A microplate washer moves its 96-well plate, 127.76 x 85.48 mm, under a needle head that only rises and dips, on this part, which takes the plate lengthwise or crosswise and gives the needles a bath to park in. From the nest's centre at seat height, a 118 mm wide arm (x -60.5 to 57.5) with an 80 x 84 mm opening around that centre comes in from the rear with its top 8.2 mm down, 3 mm pegs 3.5 mm high at (51, -51) and (-54, 54) and 6 x 3 mm magnets at (51, 51) and (-54, -54); a 21 mm wide steel deck strip lies 17.4 mm down at y -36.5, the needle rows, 3.1 mm apart and up to 99 mm long, park around x -76.5, and spring clips screw on at (51, ±51). It bears a hand's 50 N, meets buffer and 70% ethanol, drains through a hose of 4 mm bore at the rear, and lifts off by hand; 1,000 are made a year.

Nests, bath, drain and sockets in one piece call for injection moulding. Acetal stands buffer and ethanol and slides on the steel strip without grease.

Two nests of 128.4 x 86 mm cross at one seat height and leave the plate about 0.6 mm of room. The bath's flat floor is about 6.9 x 103 mm, enough for both needle rows and a row of 99 mm. A 70 mm wide weir keeps 4 mm of liquid in it. The overflow runs into a sump under the plate, whose floor falls 1 degree to a hose barb; the barb's bore is drilled after moulding.

The underside follows the top, so walls stay near 2.3 mm. One peg enters a round 3.2 mm hole, the other a slot 4 mm long on the line between the pegs, so small differences in shrinkage don't make them bind. A rib with a tip of 60 x 2.15 mm glides on the strip; with the hand's 50 N right above, it presses with 50 / (60 x 2.15) = 0.39 MPa.

The part in build123d (millimetres):

```python
"""Carrier. The origin is at the nests' centre, level with the lower rim, 15 mm below the seat."""

from math import radians, tan
from build123d import *

PLATE_T = 3.04
STRIP_T = 0.76
DRAFT = 1
LEAN = tan(radians(DRAFT))
SHUT_OFF = 3  # lean of the edges along which a mould's parting steps up
SHUT_LEAN = tan(radians(SHUT_OFF))
PILOT = 2.3
FOOT_H = 7
FLOOR, DECK = FOOT_H + PLATE_T, 30
STRIP_RECESS = 1.2
GLIDE_Y = 50
PIN_D = 3
NEST_L = 128.4
NEST_W = 86
NEST_Y = 82.5
CARRIER_L, CARRIER_W, CARRIER_H, CARRIER_OFF, CARRIER_Z, CARRIER_WALL, SEAT = 156.5, 133.4, 20, -11.25, 32, 2.3, 15
CLIP_AT = 51
CLIP_W = 5.5
CARRIER_BOSSES = [(x, s * abs(x)) for x in (CLIP_AT, -54) for s in (-1, 1)]
PEGS, MAGNETS = CARRIER_BOSSES[::3], CARRIER_BOSSES[1:3]  # the carrier lifts off its arm: two pegs place it, two pairs of magnets hold it
PEG_OUT = 3.5
PEG_HOLE = 3.2
MAGNET_D = 6
MAGNET_T = 3
TROUGH_X, TROUGH_FLOOR, WEIR, WEIR_W = -76.5, (8, 104), 4, 70  # the floor is level with the plate's seat
DRAIN_L, DRAIN_Y, DRAIN_Z = 14, 62.8, 10.6
ARM_WAY, CARRIER_FILLET = (-61, 58), 1.2
BAR_H = 12.7
ARM_Z = FLOOR + BAR_H + 13
BARB_L = 8
BARB_BORE = 2.5
CUT = Mode.SUBTRACT


def slab(width, depth, radius, z, height, centre=(0, 0), taper=0, mode=Mode.ADD, plane=Plane.XY):
    with BuildSketch(plane.offset(z)) as plan, Locations(centre):
        if width == depth == 2 * radius:
            Circle(radius)
        elif radius:
            RectangleRounded(width, depth, radius)
        else:
            Rectangle(width, depth)
    return extrude(plan.sketch, height, taper=taper, mode=mode)


def rod(d, z, height, centres=((0, 0),), taper=0, mode=Mode.ADD, plane=Plane.XY):
    with BuildSketch(plane.offset(z)) as plan, Locations(*[tuple(c) for c in centres]):
        Circle(d / 2)
    return extrude(plan.sketch, height, taper=taper, mode=mode)


def holes(d, centres, plane=Plane.XY, z=-500, depth=1000):
    rod(d, z, depth, centres, mode=CUT, plane=plane)


def outline(points, plane=Plane.XY):
    """A face through (u, v) or (u, v, corner radius)."""
    with BuildSketch() as sketch:
        with BuildLine():
            Polyline([p[:2] for p in points], close=True)
        make_face()
        for u, v, radius in [p for p in points if len(p) == 3]:
            fillet(sketch.vertices().sort_by_distance((u, v, 0))[0], radius)
    return plane * sketch.face()


def prism(points, plane, start, length, mode=Mode.ADD):
    return extrude(outline(points, plane.offset(start)), length, dir=plane.z_dir, mode=mode)


def turned(points, mode=Mode.ADD):
    revolve(outline(points, Plane.XZ), Axis.Z, mode=mode)


def doorway(xs, bottom, top, y, depth, radius=2, lean=LEAN):
    """A drafted opening up from the rim of a moulded wall."""
    flare = (top - bottom) * lean
    prism([(xs[0] - flare, bottom), (xs[1] + flare, bottom), (xs[1], top, radius), (xs[0], top, radius)], Plane.XZ, -y - depth, depth, CUT)


def carrier_form(inset=0):
    fall = Plane((0, DRAIN_Y, DRAIN_Z - 1.3), (1, 0, 0), (0, LEAN, 1))  # the floor falls to the drain

    def pocket(width, depth, z, centre=(0, 0), radius=1, taper=-DRAFT, plane=Plane.XY, rounded=False):
        room = slab(width + 2 * inset, depth + 2 * inset, radius + inset, z - inset, 15, centre, taper, Mode.PRIVATE, plane)
        add(room.fillet(CARRIER_FILLET + inset, room.faces().sort_by(Axis.Z)[0].edges()) if rounded else room, mode=CUT)

    with BuildPart() as form:
        slab(CARRIER_L - 2 * inset, CARRIER_W - 2 * inset, 6 - inset, 0, CARRIER_H - inset, (CARRIER_OFF, 0), 0.6)
        if not inset:
            fillet(form.edges().group_by(Axis.Z)[-1], 0.8)
        for size in ((NEST_L, NEST_W), (NEST_W, NEST_L)):
            pocket(*size, SEAT)
            if not inset:
                slab(*size, 1, CARRIER_H - 1.2, 2, taper=-30, mode=CUT)  # lead-in
        pocket(*[size - inset for size in TROUGH_FLOOR], SEAT, (TROUGH_X, 0), 3 - inset / 2, -40, rounded=True)  # priming trough, which the needles empty
        if not inset:
            pocket(10, WEIR_W, SEAT + WEIR, (-NEST_L / 2 - 2, 0))  # it overflows toward the drain
        pocket(114, 74, 0, (0, -DRAIN_Y), 4, -3, fall, rounded=True)
        pocket(10, 40, 0, (0, -20), 2, -3, fall, rounded=True)
    return form.part


def carrier_hollow():
    """The room under the carrier, round in every corner"""
    return offset(carrier_form(CARRIER_WALL + CARRIER_FILLET), CARRIER_FILLET, mode=Mode.PRIVATE)


def barb(z, way=1):
    """Outside of a barb for hose of 4 mm bore, from its root to its tip."""
    return [(2.5, z), (2.05, z + way * 3.3), (2.4, z + way * 3.7), (2, z + way * BARB_L)]


def make_round(points):
    with BuildPart() as piece:
        turned(points)
    return piece.part


drilled = True

arm_top, ceiling = ARM_Z + PLATE_T - CARRIER_Z, CARRIER_H - CARRIER_WALL
with BuildPart() as carrier:
    add(carrier_form())
    add(carrier_hollow(), mode=CUT)
    doorway(ARM_WAY, 0, arm_top, CARRIER_W / 2 - 3, 5, 0.3, SHUT_LEAN)
    rod(6.8, ceiling, arm_top - ceiling, PEGS, DRAFT)
    rod(PEG_HOLE, arm_top, PEG_OUT + 0.5, PEGS[:1], 0.5, CUT)
    with BuildSketch(Plane.XY.offset(arm_top)), Locations(PEGS[1]):
        SlotOverall(PIN_D + 1, PEG_HOLE, rotation=-45)
    extrude(amount=ceiling - arm_top, taper=0.5, mode=CUT)
    rod(MAGNET_D + 2.8, ceiling, arm_top - ceiling, MAGNETS, 0.6)
    holes(MAGNET_D - 0.1, MAGNETS, z=arm_top, depth=MAGNET_T)
    rod(MAGNET_D - 1, arm_top, MAGNET_T + 2.5, MAGNETS[:1], 0.5, CUT)
    rod(MAGNET_D - 1, arm_top, ceiling - arm_top, MAGNETS[1:], 0.5, CUT)
    holes(PILOT, CARRIER_BOSSES[:2])
    slab(60, 2.4, 0.8, 9.5, DECK - STRIP_RECESS + STRIP_T - CARRIER_Z - 9.5, (0, GLIDE_Y - NEST_Y), 0.6)  # glides on the strip
    for side in (-1, 1):  # room behind the clips' fingers
        slab(CLIP_W + 1, 2.4, 0, SEAT, 6, (CLIP_AT, side * NEST_W / 2), -DRAFT, CUT)
        slab(2.4, CLIP_W + 1, 0, SEAT, 6, (NEST_W / 2, side * CLIP_AT), -DRAFT, CUT)
    with Locations(Pos(0, DRAIN_Y, DRAIN_Z) * Rot(X=-90)):  # drain barb
        add(make_round([(0, 3), (3, 3), (3, DRAIN_L - BARB_L), *barb(DRAIN_L - BARB_L), (0, DRAIN_L)]))
    if drilled:
        holes(BARB_BORE, [(0, DRAIN_Z)], Plane.XZ, -DRAIN_Y - DRAIN_L, DRAIN_L + CARRIER_FILLET)

result = carrier.part
```
